Sits on the front end of a servo motor's toothed iron core and carries the coils' end turns. Heights are from the iron's end face, radii from the axis, in mm.
- Core: bore 31.6; twelve teeth every 30°, 4.8 wide, from radius 16.7 to 25.1
- Film liners beside each tooth stand 1.5 high
- Coils: 0.53 wire under winding tension, to be held between radius 16.9 and 24.07; the end turns reach height 3.2 at the inner radius and 4.6 at the outer
- After winding, an iron ring is pushed on from this end. Its notches, 4.84 wide and 25.08 deep from the axis, must find the teeth without touching the liners
- Rotor: 31 across, turning inside
- Room: a bearing at height 4.2 within radius 17.5; the epoxy's surface at 3.8 out to radius 17.9, rising to 5.2 from radius 22.3 on
- 311 V, about 120 °C, flame-retardant
- 100,000 a year

One ring with twelve arms replaces twelve loose pieces, and the winder gets every tooth ready at once. I mould it in flame-retardant PBT with 30% glass, which stays stiff at 120 °C under the wire's pull.

Each arm is 1.6 mm thick, and its upper edges are rounded to 0.5 mm to spare the enamel. That doesn't keep the wire off the liners' 1.5 mm ends. The arm's sides are straight only up to 1.1 mm, so the taut wire bends the last 0.4 mm of film in over the rounding. There the film has plastic behind it, not iron, but look for split ends on the first wound cores.

A wall 3.5 mm high holds the coil in on the bore side and stays under the bearing. Its 32 mm hole clears the rotor. On the outside, a post on each arm holds the coil at 24.07 mm and does a second job. It's 4.7 mm wide and ends at 25.05, just inside the notch's outline, with a 0.4 mm chamfer on top. The iron ring finds the posts first and is lined up before it gets to the film. At 4.9 mm high the posts stay under the epoxy.

All of it draws from the face on the iron, so an open-and-shut mould will do.

The part in build123d (millimetres):

```python
"""Front insulator."""

from functools import cache
from math import cos, radians, sin, tan
from build123d import *

LEAD_IN = 0.4
TEETH = 12
TOOTH_W = 4.8
TOOTH_ROOT = 16.7
TOOTH_TIP = 25.1
YOKE_FLAT = 24.4
LINER_T = 0.18
LINER_PLAY = 0.02
YOKE_PLAY = 0.15
INSULATOR_ID, INSULATOR_DRAFT, ARM_T, ARM_R, INNER_WALL_H, POST_W, POST_H = 32, 0.6, 1.6, 0.5, 3.5, 4.7, 4.9
SLOT_ANGLE = 360 / TEETH


def around(points, count):
    """The points (x, y, and a corner radius if any), repeated round the axis."""
    turns = [radians(360 * k / count) for k in range(count)]
    return [(x * cos(a) - y * sin(a), x * sin(a) + y * cos(a), *r) for a in turns for x, y, *r in points]


def lean(height, angle):
    return height * tan(radians(angle))


def outline(points, plane=Plane.XY):
    """A sketch through the points; a third number rounds that corner."""
    with BuildSketch(plane) as sketch:
        Polygon(*[p[:2] for p in points], align=None)
        for radius in sorted({p[2] for p in points if len(p) > 2}):
            corners = [Vector(*p[:2]) for p in points if p[2:] == (radius,)]
            fillet([v for v in sketch.vertices() if any((Vector(v) - c).length < 1e-6 for c in corners)], radius)
    return sketch.sketch


LINER_FROM = TOOTH_ROOT + LINER_PLAY
LINER_TO = YOKE_FLAT - YOKE_PLAY
COIL_FROM, COIL_TO, POST_OUT = LINER_FROM + LINER_T, LINER_TO - LINER_T, TOOTH_TIP - 0.05


def twelve_flats(apothem, z=0):
    return outline(around([(apothem, lean(apothem, SLOT_ANGLE / 2))], TEETH), Plane.XY.offset(z))


@cache
def make_front_insulator():
    """A ring with an arm on each tooth. The chamfered posts lead the yoke's notches onto the teeth, and keep it off the liners."""
    half, on_side = TOOTH_W / 2, (Align.MAX, Align.CENTER)
    with BuildPart() as arm:
        extrude(outline([(-half, 0), (half, 0), (half, ARM_T, ARM_R), (-half, ARM_T, ARM_R)], Plane.YZ.offset(TOOTH_ROOT - 0.1)), LINER_TO - TOOTH_ROOT + 0.1, dir=(1, 0, 0))
        with BuildSketch():
            with Locations((POST_OUT, 0)):
                Rectangle(POST_OUT - COIL_TO, POST_W, align=on_side)
        extrude(amount=POST_H, taper=INSULATOR_DRAFT)
        chamfer(arm.faces().sort_by(Axis.Z)[-1].edges().sort_by(Axis.X)[1:], LEAD_IN)
    with BuildPart() as insulator:
        with BuildSketch():
            add(twelve_flats(TOOTH_ROOT))
            with PolarLocations(COIL_FROM, TEETH):
                Rectangle(2 * LINER_T, POST_W, align=on_side)
        extrude(amount=INNER_WALL_H, taper=INSULATOR_DRAFT)
        with BuildSketch():
            Circle(INSULATOR_ID / 2)
        extrude(amount=INNER_WALL_H, taper=-INSULATOR_DRAFT, mode=Mode.SUBTRACT)
        with PolarLocations(0, TEETH):
            add(arm.part)
    return insulator.part


result = make_front_insulator()
```
